Needed: 6000 small anchors a year, twenty for each air shower. They hold the two door frames to the cabin.

The frame members are folded from 1.2 mm stainless sheet and open at the back, with two legs whose inner faces are 67.6 mm apart. At each fixing point an M5 screw comes from the cabin's wall, midway between the legs, and has nothing to bite on. Your part gives it a thread there.

The legs end 1.5 mm from the cabin's wall. A packing piece, 40 x 30 mm, fills that gap round the screw, and the anchor should bear on it. Inside the member, 20 mm of depth is free before the door cables.

The worst pull comes from the door magnet, which holds up to 1500 N at mid-height of a jamb. The nearest anchors, 250 mm above and below, share it: 750 N each, acting from leg to leg. The magnet pulls 70 mm out from the cabin's wall, so each of the two also takes a twist of 750 N x 70 mm = 52.5 N·m, which lifts one leg away from the wall and presses the other toward it. The frames are wiped with isopropanol, and nobody can reach the anchors once the frame stands.

A flat bar across the open back closes the section and carries the thread. It is 304, like the frame, so it can be welded to the legs and won't rust where nobody can see it. Flat bar needs only a saw cut and one tapped hole, which suits 6000 a year.

The length is 67.4 mm, 0.2 less than the space between the legs: it drops in and leaves almost no gap to weld. Set flush with the ends of the legs, it bears straight on the packing, so tightening the screw clamps the bar instead of bending it.

The section is 30 x 8 mm, with M5 tapped straight into the middle. The longest screw ends about 12 mm in, within the 20 mm free. At the hole (30 - 5) x 8 = 200 mm² remain, so the straight pull of 750 N gives 4 MPa. The width of 30 mm matches the height of the packing.

The twist sets the thickness. Each leg brings half of it, 26 N·m, to the middle of the bar. A 3 mm bar with a 7 mm hole for a rivet nut has only 23 x 3² / 6 = 34.5 mm³ there, which gives about 760 MPa; 304 yields at about 210 MPa. At 8 mm, (30 - 5) x 8² / 6 = 267 mm³ gives 98 MPa, and the bar is thick enough to hold the thread itself.

The cabin's wall, 1.2 mm sheet, takes the same twist at these screws and would bend without a stiffener. Its designer is asked for a mild steel bar, 60 x 8 mm, behind the wall beside each magnet. It is welded to the wall along both edges, and at its ends to the floor above the fan and the floor of the control bay, 1078 mm apart. It has an 8 mm hole for each of the two screws, which become M5 x 25 there. Behind the packing, (30 - 8) x 8² / 6 = 235 mm³ gives 112 MPa. If one end had to hold the twist of both anchors, 105 N·m, the shear would be about 90 MPa. Mild steel yields at 235 MPa, and at about 135 MPa in shear.

The part in FreeCAD (millimetres):

```python
"""Frame strap."""

import FreeCAD as App
import Part
from FreeCAD import Vector

T = 1.2
T_STRAP = 8  # at 3, the door magnet's twist would bend it for good
SEAM = 0.2  # root gap of welded butts
FRAME_DEPTH = 70
CORE = {5: 4.2}  # for taps
STRAP = (FRAME_DEPTH - 2 * T - SEAM, 30)

X = Vector(1, 0, 0)

strap = Part.makeBox(T_STRAP, *STRAP, Vector(0, -STRAP[0] / 2, -STRAP[1] / 2))
hole = Part.makeCylinder(CORE[5] / 2, T_STRAP + 2, Vector(-1, 0, 0), X)  # tapped M5 right through

result = strap.cut(hole)
Part.show(result)
```
